This part carries the pull of a lift's ball nut to the carriage of a shelf. One per robot, 60 a year.

Datum: the screw's axis, at the seat of the nut's flange.
- The nut's barrel is 28 mm in diameter and stands 32 mm up from the seat. Its flange lies below, with four 5.5 mm holes on a 38 mm circle, at 45° to the carriage.
- The carriage is a 12 mm aluminium plate. Its face lies 26 mm behind the axis, with four M5 threads, 48 mm apart across and 16 mm in height, centred 15 mm above the seat.
- A sheet panel stands 30.5 mm in front of the axis; nothing may touch it.
- The threads may lie 0.2 mm off sideways, and the nut mustn't be forced out of line.
- Peak force along the screw: 2,500 N, either way.
- All screws are driven from the front or from below.

The force runs 26 mm from the carriage, so the part should be a solid, short block. I mill it from 6061 bar: 62 x 48 x 30 mm, in three set-ups. At this number no casting would pay.

The nut's barrel passes through a 28 mm bore, with 8 mm of metal in front of it. Four M5 threads, 12 mm deep, take the flange from below.

Four long M5 screws go through the block into the carriage, two on each side of the bore. At about 6 kN each they hold 4 x 6 x 0.12 = 2.9 kN by friction, more than the 2.5 kN peak. Their 5.5 mm holes let the block shift 0.25 mm, so the nut finds its own line before they are tightened.

The heads are sunk 7 mm. The block ends 22 mm in front of the axis, 8.5 mm clear of the panel.

The part in build123d (millimetres):

```python
"""Nut bracket. It is screwed tight with the nut run up to the bearing at the screw's upper end.

The origin lies 32 mm in front of the screw's axis and 830 mm below the seat of the nut's flange; y points to the carriage, z up.
"""

import math
from build123d import *

CARRIAGE_Y = 58
SCREW_Y = 32
NUT_Z = 830
NUT_H = 30
NUT_D = 28
PITCH = {2: 0.4, 3: 0.5, 4: 0.7, 5: 0.8, 6: 1, 8: 1.25, 10: 1.5, 12: 1.75}
CLEAR = {2: 2.4, 3: 3.4, 4: 4.5, 5: 5.5, 6: 6.6, 8: 9, 10: 11}  # ISO 273
CAP_HEAD = {2: 3.8, 3: 5.5, 4: 7, 5: 8.5, 6: 10, 8: 13, 10: 16}  # ISO 4762
DOWN = (Align.CENTER, Align.CENTER, Align.MAX)
Y = Vector(0, 1, 0)
Z = Vector(0, 0, 1)
SIDES = (1, -1)


def spot(x, y, z, out=Z):
    """A place on a face, with its z pointing out of the metal."""
    return Location(Plane((x, y, z), z_dir=out))


def polar(r, angle):
    return r * math.cos(math.radians(angle)), r * math.sin(math.radians(angle))


def grid(dx, dy, x=0, y=0):
    return [(x + i * dx / 2, y + j * dy / 2) for i in SIDES for j in SIDES]


def flat(points, z, out=Z):
    return [spot(x, y, z, out) for x, y in points]


def upright(points, y, out=-Y):
    return [spot(x, y, z, out) for x, z in points]


def block(x0, x1, y0, y1, z0, z1, mode=Mode.ADD):
    with Locations(((x0 + x1) / 2, (y0 + y1) / 2, (z0 + z1) / 2)):
        Box(abs(x1 - x0), abs(y1 - y0), abs(z1 - z0), mode=mode)


def holes(spots, d, depth):
    with Locations(*spots):
        Cylinder(d / 2, depth, align=DOWN, mode=Mode.SUBTRACT)


def tapped(spots, m, depth):
    """A blind thread, with its core hole two pitches deeper."""
    holes(spots, m, depth)
    holes(spots, m - PITCH[m], depth + 2 * PITCH[m])


def counterbored(spots, m, sunk, depth):
    holes(spots, CLEAR[m], depth)
    holes(spots, CAP_HEAD[m] + 1 if m != 3 else 6, sunk)


NUT_BRACKET_SCREWS = grid(48, 16, 0, NUT_Z + NUT_H / 2)
NUT_SCREWS = [polar(19, 45 + 90 * k) for k in range(4)]  # DIN 69051 flange


def about(points, y):
    return [(u, v + y) for u, v in points]


NUT_BRACKET_FRONT = 10

with BuildPart() as bracket:
    block(-31, 31, NUT_BRACKET_FRONT, CARRIAGE_Y, NUT_Z, NUT_Z + NUT_H)
    holes(flat([(0, SCREW_Y)], NUT_Z + NUT_H), NUT_D, NUT_H)
    tapped(flat(about(NUT_SCREWS, SCREW_Y), NUT_Z, -Z), 5, 12)
    counterbored(upright(NUT_BRACKET_SCREWS, NUT_BRACKET_FRONT), 5, 7, CARRIAGE_Y - NUT_BRACKET_FRONT)

result = bracket.part
```
